- Job: hold a castor-carrying plate at a fixed height above the floor plate of a 60 kg indoor robot. Eight of these parts share the work, four under each of two such plates.
- Below: the floor plate's flat top, 42 mm above the floor. Above: the flat underside of the castor plate, at 70 mm.
- An M6 screw runs up through both plates and this part into a post, and clamps the stack with about 9 kN.
- Both plates have 6.6 mm holes.
- At two of the eight places a suspension block stands 11 mm from the screw's axis.
- Dry indoor air.
- 1,200 a year.

The gap is 70 − 42 = 28 mm, and the part only has to carry the screw's clamp load without shortening. A plain sleeve does that.

I turn it from bright free-cutting steel bar: drill, part off, face to length. Facing matters most, because unequal sleeves would twist the plate above. Zinc plating is enough indoors.

The bore is 6.6 mm, as in the plates. The outside is 16 mm, a stock bar size, and leaves 3 mm to the suspension block; a 22 mm bar would touch it. Both outer edges have 0.5 mm chamfers, so the end face is 15 mm across. It carries 9,000 N on 142 mm², or 63 MPa, well below the steel's yield.

Both ends are alike, so it can't be fitted upside down.

CAD program (build123d, mm):

```python
"""Bridge spacer. z = 0 on its lower end, which stands on the floor plate, 42 above the floor."""

from build123d import *

CLEAR = {2.2: 2.5, 3: 3.4, 4: 4.5, 5: 5.5, 6: 6.6}  # clearance holes
FLOOR_TOP = 42
SPACER_D = 16
CASTOR_H = 70


def sleeve_profile(d, length):
    return [(CLEAR[6] / 2, 0), (d / 2, 0, 0.5), (d / 2, length, 0.5), (CLEAR[6] / 2, length)]


profile = sleeve_profile(SPACER_D, CASTOR_H - FLOOR_TOP)

with BuildPart() as piece:
    with BuildSketch(Plane.XZ) as section:
        with BuildLine():
            Polyline(*[corner[:2] for corner in profile], close=True)
        make_face()
        for r, z, *broken in profile:
            if broken:
                chamfer(section.vertices().sort_by_distance((r, z, 0))[0], broken[0])
    revolve(axis=Axis.Z)

result = piece.part
```
